- Keeps a wheel's axle pin from working out of its fork on a pool vacuum head.
- Datum: the shoulder of the pin, just outside the fork arm. From there a neck of 4.8 mm diameter runs 2.7 mm to a split barb, 6.0 mm across its prongs.
- Each prong can close by 0.45 mm as the part is pressed on.
- The hole in the arm is 6.3 mm.
- Load: only the pin's drift along its axis, as the fork takes the wheel's side thrust.
- It is pressed on by hand or with a simple tool, and stays under water and in sun.
- Needed: 480,000 a year.

The pin already has the spring, so this part can be a plain, stiff ring. A sprung metal clip would grip too, but could rust or scratch a liner.

The bore is 5.1 mm. That clears the 4.8 mm neck, and the 6.0 mm barb passes when each prong closes by 0.45 mm. Once they reopen, the barb overlaps the ring by 0.45 mm on each side.

At 2.4 mm thick, the ring leaves 0.3 mm of play on the neck. Its 9.5 mm outside diameter covers the arm's 6.3 mm hole by 1.6 mm all round and leaves a 2.2 mm wall, stiff enough to make the prongs do the bending.

It is moulded in acetal, parted at its flat face, with a core pin for the bore. The outer edge has a 1.2 mm radius, so nothing sharp faces the liner.

CAD program (CadQuery, mm):

```python
"""Axle retainer. The ring that snaps over an axle's barb; z = 0 on the side toward the fork."""

import cadquery as cq

EDGE_R = 1.2
RETAINER_BORE = 5.1
RETAINER_D, RETAINER = 9.5, 2.4

result = (
    cq.Workplane("XY")
    .circle(RETAINER_D / 2)
    .extrude(RETAINER)
    .faces(">Z")
    .edges()
    .fillet(EDGE_R)
    .faces(">Z")
    .workplane()
    .hole(RETAINER_BORE)
)
```
